- Housing of a roller catch on an oven door's side. Datum: midway between its two M3 screws, ±31 mm on an upright line, at the housing's back face. A flat plate, 1.5 mm thick, closes that face; slots through it, 5.9 x 3.2 mm, guide the rollers' back axle ends.
- A strike enters from the rear along the centre, 7 mm thick, 2 to 12 mm out from the back face. Its tip gets 10 mm ahead of the screw line.
- Two rollers, 9 mm in diameter and 13.6 mm long, lie above and below it. Each has a 3 mm axle end, 1.4 mm long, at either side. They travel from 6.3 to 9.2 mm from the datum.
- Behind each roller come a 1.2 mm shoe and a 9 mm spring, 9 mm long with the roller at 6.8 mm. It pushes 21 N, rising to 30 N.
- Opening pull: 70 N.
- Room: 13 mm ahead of the screw line, 10.5 mm behind.
- 400 a year.

Two sprung rollers must run square to a strike inside a block only 21 mm deep. I mill it from C360 brass, which cuts fast and cleanly; 400 a year would not repay a casting die. It is chrome-plated.

The block is 46 mm high and 18.5 mm thick, with 2 mm ears for the screws. A throat, 14 x 14 mm, runs through from front to rear. It gives the rollers 0.2 mm at each end and the strike 3.5 mm above and below.

Roller and spring pockets are 9.4 mm wide and open at the back, so everything drops in from there. In the 4.5 mm roof, blind slots 1.5 mm deep guide the axles and end their travel.

The cutter leaves 2.2 mm corners. In a 9.4 mm pocket only 5 mm of end wall would be flat, too little for a 9 mm spring. So the pocket widens to 14.4 mm at its ends, which leaves 10 mm flat. The roof is also cut open at the front.

The model, in CadQuery:

```python
"""Latch body, lying on its back face: x points to the oven's rear, y up."""

import cadquery as cq

PLATE = 1.5
CLEAR_M3 = 3.4
LATCH_W, LATCH_L, LATCH_H, LATCH_OFF, LATCH_R, EARS, EAR_T, EAR_PITCH = 21, 46, 18.5, -1.5, 2, 74, 2, 62
THROAT_W, THROAT_H, NOTCH_W, NOTCH_END, MOUTH_END = 14, 14, 5, 4, -6
ROLLER_Y = 6.8
ROLLER_IN = 0.5
ROLLER_OUT = 2.4
AXLE_D = 3
POCKET_W = 9.4
POCKET_L = 43
ROLLER_POCKET_L = 30
SEAT_W = 5
MILLED_R = 2.2
AXLE_SLOT, AXLE_SLOTS = (AXLE_D + ROLLER_IN + ROLLER_OUT, AXLE_D + 0.2), [(0, s * (ROLLER_Y + (ROLLER_OUT - ROLLER_IN) / 2)) for s in (-1, 1)]
EAR_HOLES = [(0, -EAR_PITCH / 2), (0, EAR_PITCH / 2)]


def slab(w, h, z0, z1, r=0, x=0, y=0):
    block = cq.Workplane("XY", origin=(x, y, z0)).box(w, h, z1 - z0, centered=(True, True, False))
    return block.edges("|Z").fillet(r) if r else block


def pierce(places, d):
    """Holes through the sheet at these places."""
    return cq.Workplane("XY", origin=(0, 0, -9)).pushPoints(places).circle(d / 2).extrude(11)


def axle_slots(z0, z1):
    """The slots that guide the two rollers and end their travel."""
    return cq.Workplane("XY", origin=(0, 0, z0)).pushPoints(AXLE_SLOTS).slot2D(*AXLE_SLOT, angle=90).extrude(z1 - z0)


body = (
    slab(LATCH_W, LATCH_L, 0, LATCH_H, LATCH_R + 1, x=LATCH_OFF)
    .faces(">Z")
    .edges()
    .fillet(LATCH_R)
    .union(slab(LATCH_W, EARS, 0, EAR_T, LATCH_R, x=LATCH_OFF))
    .cut(slab(LATCH_W, THROAT_W, 0, THROAT_H, x=LATCH_OFF))
)
for end, width in ((MOUTH_END, THROAT_W), (NOTCH_END, NOTCH_W)):
    body = body.cut(slab(LATCH_W, width, THROAT_H, LATCH_H, MILLED_R, x=end - LATCH_W / 2))
body = body.cut(slab(POCKET_W, ROLLER_POCKET_L, 0, THROAT_H, MILLED_R + 1))
body = body.cut(slab(POCKET_W, POCKET_L, 0, POCKET_W))
for side in (-1, 1):  # flat seats for the springs
    body = body.cut(slab(POCKET_W + SEAT_W, SEAT_W, 0, POCKET_W, MILLED_R, y=side * (POCKET_L - SEAT_W) / 2))
body = body.cut(axle_slots(THROAT_H, THROAT_H + PLATE))
body = body.cut(pierce(EAR_HOLES, CLEAR_M3))

result = body
```
